- In a screw jack, this wheel is turned by a worm and drives a non-turning Tr30x6 screw up or down through its centre.
- Datum: wheel axis and the plane of the worm's axis; mm, up positive.
- Worm: 42 from the wheel's axis, single start, right hand, axial module 2.5, 20°, pitch diameter 24, crest 29. Ratio 24:1.
- Screw: a Ø33.5 stop collar meets the wheel at −15.5 at the top of the stroke. Full screw thread starts 8 above the collar.
- Thrust ball bearings 40 × 60 × 13, inner faces at ±17.
- Fixed Ø40 bores from ±30 to ±38, mouths chamfered up to 0.5, take the side load, 1.4 kN each.
- Assembly: passes a Ø66.3 opening.
- Load 25 kN either way, 77 Nm, greased.
- 1,000 a year.

Gear and nut are one piece, so no joint has to carry 77 Nm between them. Cast tin bronze, CuSn12, suits both sliding contacts. The blank is turned from hollow bar.

Twenty-four teeth give a 60 mm pitch diameter. The 66 mm outside just passes the opening. The flanks wrap the worm, so contact is a line instead of a point, with 0.2 mm of backlash. The gaps have full-round roots and are ball-milled one at a time.

The nut thread runs from −15.5 to +35 mm. Below it a 34 mm relief takes in the stop collar, which saves height. At the top of the stroke 42.5 mm of full thread is engaged: 25,000/(7.1 × π × 27 × 3) = 14 MPa.

Shoulders at ±17 mm meet the thrust bearings. Beyond them, 39.94 mm journals run in the fixed bores with 0.06 mm of clearance, at 1,400/(40 × 6) = 6 MPa.

CAD program (CadQuery, mm):

```python
"""Worm wheel."""

import cadquery as cq
from math import acos, atan2, copysign, cos, hypot, pi, radians, sin, sqrt, tan

EDGE = 0.5  # chamfer of turned edges
TIGHT = 0.01
RUNNING = 0.06
SCREW_D, SCREW_PITCH, SCREW_FLANK = 30, 6, 15
CREST_ROOM = 0.5
PITCH_D = SCREW_D - SCREW_PITCH / 2
NUT_BORE = SCREW_D - SCREW_PITCH
NUT_ROOT = SCREW_D + 2 * CREST_ROOM
MODULE, TEETH, PRESSURE_ANGLE = 2.5, 24, 20
BACKLASH = 0.2  # taken off the wheel's teeth
CENTRES, WORM_Z = 42, 44
WHEEL_PITCH_D, WORM_LEAD = MODULE * TEETH, pi * MODULE
WORM_PITCH_D = 2 * CENTRES - WHEEL_PITCH_D
THRUST_BORE = 40
WORM_D = 29
WHEEL_D, THROAT_D, FACE_ROOT, FACE_TIP = 66, 65, 23, 16
WHEEL_BODY_D, WHEEL_BODY_H = 57, 34
HUB_END = 37
JOURNAL_L = 13
NUT_BOTTOM, NUT_MOUTH_D, NUT_RELIEF_D, LEAD_IN = -15.5, 32, 34, 2
ROOT_FILLET = ((WORM_LEAD / 2 + BACKLASH) / 2 - MODULE * tan(radians(PRESSURE_ANGLE))) / cos(radians(PRESSURE_ANGLE))  # a full round, clear of the worm's crest
ROOT_REACH = WORM_D / 2 + ROOT_FILLET * (1 - sin(radians(PRESSURE_ANGLE)))  # from the worm's axis
WHEEL_ANGLE = -90  # a tooth gap faces the worm
TAIL_Z = 8.5
SCREW_ANGLE = -20
NUT_PHASE = (TAIL_Z + SCREW_PITCH / 2 - WORM_Z + (WHEEL_ANGLE - SCREW_ANGLE) / 360 * SCREW_PITCH) % SCREW_PITCH  # the nut's groove lies on the screw's crest


def boss(d, z0, z1):
    return cq.Workplane("XY", origin=(0, 0, z0)).circle(d / 2).extrude(z1 - z0)


def turned(outline):
    """Revolves an outline of (diameter, z) about z."""
    return cq.Workplane("XZ").polyline([(d / 2, z) for d, z in outline]).close().revolve(360, (0, 0, 0), (0, 1, 0))


def thread_groove(root_d, open_d, pitch_d, width, flank, lead):
    """One right-hand turn of a thread's groove, `width` wide at its pitch diameter; it starts on +x at z = 0."""
    way = 1 if open_d > root_d else -1
    half = lambda d: width / 2 + way * (d - pitch_d) / 2 * tan(radians(flank))
    helix = cq.Wire.makeHelix(lead, lead, pitch_d / 2)
    return (
        cq.Workplane("XZ")
        .polyline([(root_d / 2, -half(root_d)), (open_d / 2, -half(open_d)), (open_d / 2, half(open_d)), (root_d / 2, half(root_d))])
        .close()
        .sweep(cq.Workplane(obj=helix), isFrenet=True)
    )


def cut_thread(body, groove, z, lead, turns):
    for turn in turns:
        body = body.cut(groove.translate((0, 0, z + turn * lead)))
    return body


def gap_point(along, z):
    """The worm's thread sweeps a tooth gap out to here at height z; along runs from -1 past one tip, through 0 at the root, to 1."""
    def swept(angle):
        depth = CENTRES - r * cos(angle)
        radius = hypot(depth, z)
        flank = (WORM_LEAD / 2 + BACKLASH) / 2 + (WORM_PITCH_D / 2 - radius) * tan(radians(PRESSURE_ANGLE))
        half = flank if radius < WORM_D / 2 else sqrt(max(ROOT_FILLET ** 2 - (radius - ROOT_REACH + ROOT_FILLET) ** 2, 0))
        return angle + (side * half + MODULE / 2 * atan2(z, depth) - r * sin(angle)) / (WHEEL_PITCH_D / 2)

    side, root = copysign(1, along), CENTRES - sqrt(ROOT_REACH ** 2 - z ** 2)
    r = root + (WHEEL_D / 2 + EDGE - root) * along ** 2
    angle = side * max(side * swept(acos(root / r) * k / 100) for k in range(-100, 101))
    return r * cos(angle), r * sin(angle)


def tooth_gap():
    """Centred on +x. Its flanks wrap the worm and touch it along a line; past the tips' width it runs out straight."""
    sections = []
    for k in range(-3, 4):
        z = k * FACE_TIP / 6
        flanks = cq.Workplane("XY", origin=(0, 0, z)).spline([gap_point(n / 10, z) for n in range(-10, 11)])
        sections.append(flanks.close().val())
    gap = cq.Workplane(obj=cq.Solid.makeLoft(sections))
    run_out = (FACE_ROOT - FACE_TIP) / 2 + EDGE
    top = cq.Solid.extrudeLinear(gap.faces(">Z").val(), cq.Vector(0, 0, run_out))
    bottom = cq.Solid.extrudeLinear(gap.faces("<Z").val(), cq.Vector(0, 0, -run_out))
    return gap.union(top).union(bottom)


groove = thread_groove(NUT_ROOT, NUT_BORE - EDGE, PITCH_D, SCREW_PITCH / 2, SCREW_FLANK, SCREW_PITCH)
gap, seat = tooth_gap().val(), HUB_END - JOURNAL_L
wheel = (
    turned([(0, 0), (WHEEL_D, 0), (WHEEL_D, FACE_TIP / 2), (WHEEL_BODY_D, FACE_ROOT / 2), (WHEEL_BODY_D, WHEEL_BODY_H / 2), (0, WHEEL_BODY_H / 2)])
    .union(boss(THRUST_BORE + TIGHT, 0, seat))  # seats of the 51108 bearings
    .union(boss(THRUST_BORE - RUNNING, seat, HUB_END).edges(">Z").chamfer(EDGE))
    .mirror("XY", union=True)
    .cut(cq.Workplane(obj=cq.Solid.makeTorus(CENTRES, CENTRES - THROAT_D / 2)))
    .cut(boss(NUT_BORE, -HUB_END, HUB_END))
    .cut(boss(NUT_RELIEF_D, -HUB_END, NUT_BOTTOM))
    .cut(turned([(0, HUB_END), (NUT_MOUTH_D, HUB_END), (NUT_BORE, HUB_END - LEAD_IN), (0, HUB_END - LEAD_IN)]))
)
wheel = cut_thread(wheel, groove, NUT_PHASE, SCREW_PITCH, range(-4, 7))
gaps = cq.Workplane("XY").polarArray(0, 0, 360, TEETH).eachpoint(lambda loc: gap.moved(loc))
wheel = wheel.cut(gaps)

result = wheel
```
